A flat aluminium prop on a solar panel's leg must turn freely for years on a fixed pivot, and a leg slides close over the top of it. The pivot is the part wanted.

Heights are from the mounting face.
- Below the face: an M5 x 0.8 thread, tapped through 14 mm of aluminium. A rail wall closes its far end.
- The prop is 3 mm thick, with a 6.1 mm hole countersunk at 90 degrees to 9.6 mm on its upper side.
- The leg's underside is at 3.2 mm. The prop's upper side lies against it, but the pivot may not touch it.
- The prop must stay loose when the pivot is fully tightened.
- The prop pulls sideways with up to 170 N.
- Fitted from above with a hand tool; must not work loose or rust.

Yearly need: 20,000.

An ordinary countersunk screw would clamp the prop. This one has a 6 mm shoulder that seats on the mounting face, so tightening it leaves the prop free.

The head is a 90 degree cone, 9 mm across, that lies in the countersink with clearance. It ends at 3.1 mm, 0.1 mm below the leg. A slot 1.2 mm wide and deep takes a screwdriver, since a head this shallow has little room for a socket.

Under the shoulder is a 3.7 mm relief, 2 mm long, so that the shoulder can seat squarely. At this neck 170 N gives 170 / 10.75 = 16 MPa of shear. Bending is worse: the prop pulls about 0.8 mm above the face, so 2.8 mm above the first thread. If the shoulder's seat took none of this, the neck would see 170 x 2.8 / 4.97 = 96 MPa, still under half of the 205 MPa or so at which soft 304 yields. The thread ends 12 mm down, 2 mm short of the rail wall, and is set in thread locker.

At 20,000 a year it is cold headed from 304 stainless wire, slotted, and then rolled to form thread and relief.

CAD program (FreeCAD, mm):

```python
"""Stay screw."""

import FreeCAD as App
import Part
from FreeCAD import Vector

HOLE_PLAY = 0.1
STAY_BAR = (15, 3)
STAY_PLAY = 0.2
STAY_PIN, STAY_SINK, STAY_THREAD, SCREW_SLOT, SCREW_RELIEF = 6, 9.6, 12, (1.2, 1.2), (3.7, 2)  # relief DIN 76-B
STUD = 5


def stay_screw_outline():
    """The shoulder seats on the mounting face at z = 0 and leaves the stay (the prop) free."""
    top, rim = STAY_PLAY + STAY_BAR[1] - HOLE_PLAY, STAY_SINK / 2 - 3 * HOLE_PLAY
    neck, run_out = SCREW_RELIEF[0] / 2, SCREW_RELIEF[1]
    tail = [(STUD / 2, -STAY_THREAD), (STUD / 2, -run_out), (neck, -run_out), (neck, 0)]
    return [(0, -STAY_THREAD), *tail, (STAY_PIN / 2, 0), (STAY_PIN / 2, top - 0.1 - rim + STAY_PIN / 2), (rim, top - 0.1), (rim, top), (0, top)]


outline = stay_screw_outline()
profile = Part.makePolygon([Vector(x, 0, z) for x, z in outline + outline[:1]])
screw = Part.Face(profile).revolve(Vector(0, 0, 0), Vector(0, 0, 1), 360)
slot = Part.makeBox(
    STAY_SINK,
    SCREW_SLOT[0],
    SCREW_SLOT[1],
    Vector(-STAY_SINK / 2, -SCREW_SLOT[0] / 2, outline[-1][1] - SCREW_SLOT[1]),
)

result = screw.cut(slot)
Part.show(result)
```
